A soccer robot's lower arm, which also serves as its hand. Two arms hold a 130 mm ball between them, and they push the robot up after a fall. Datum: the elbow axis, in the face of the servo's output disc.

- Disc: 22 across, 8 mm boss, eight M2 threads on a 16 circle. This is the only support.
- The upper arm lies on the inboard side of the disc face, and the elbow folds by 170° past it.
- Load at the hand, about 200 mm from the axis: 0.2 kg, in any direction, sideways included.
- The elbow stalls at 3.1 N m.
- It lands on carpet and must not cut it, or a hand.
- Four a year.

A flat paddle does all of this without a fold, once its edges are rounded. It stays on its own side of the disc face, so it passes the upper arm as the elbow closes.

Sideways load decides the thickness. 2 N at 203 mm bends a 3 mm plate by a little over 1 mm. At 2 mm thickness it would be 3.4 times as much, and the ball would be held by springs. So it is 3 mm 5052-H32, about 55 g.

The paddle widens from 26 at the elbow to 39 at the tip, 208 from the axis, to give the ball and the floor some area. The tip's corners are rounded to 13 mm for the carpet's sake. That is not enough: both edges of the sheet come square and sharp from the laser, and left so they can cut carpet and hands. So both are deburred and rounded to 0.5 mm, all round the outline. The round end at the elbow runs into the sides without a corner, and the rounding follows it unbroken.

Four M2 screws hold it, at 97 N each when the elbow stalls. The outline is laser-cut. The 2.2 screw holes are smaller than the sheet is thick, so they are drilled.

CAD program (CadQuery, mm):

```python
"""Forearm."""

import math
import cadquery as cq

THICK = 3
CLEAR = {2: 2.2, 2.5: 2.7, 3: 3.4}  # clearance holes, ISO 273
BOSS_PLAY = 0.2  # a hole round a horn's boss
MX28_CIRCLE, MX28_BOSS = 16, 8  # Dynamixel MX-28 case and HN07 horn
RING_CORNERS = range(45, 360, 90)
FOREARM = 208
FOREARM_ROOT_W, FOREARM_TIP_W, FOREARM_TIP_R = 26, 39, 13
FOREARM_RIM_R = 0.5  # on both edges of the sheet, for carpet and hands


def ring(circle, angles):
    """Places on a horn's screw circle."""
    return [(circle / 2 * math.cos(math.radians(a)), circle / 2 * math.sin(math.radians(a))) for a in angles]


forearm = (
    cq.Workplane("XY")
    .moveTo(-FOREARM_ROOT_W / 2, 0)
    .lineTo(-FOREARM_TIP_W / 2, -FOREARM)
    .lineTo(FOREARM_TIP_W / 2, -FOREARM)
    .lineTo(FOREARM_ROOT_W / 2, 0)
    .tangentArcPoint((-FOREARM_ROOT_W / 2, 0), relative=False)  # in line with both sides
    .close()
    .extrude(THICK)
    .edges("|Z")
    .edges("<Y")
    .fillet(FOREARM_TIP_R)
    .faces("|Z")
    .edges()
    .fillet(FOREARM_RIM_R)
)
forearm = (
    forearm.faces(">Z")
    .workplane(origin=(0, 0, 0))
    .hole(MX28_BOSS + BOSS_PLAY)
    .pushPoints(ring(MX28_CIRCLE, RING_CORNERS))
    .hole(CLEAR[2])
)

result = forearm
```
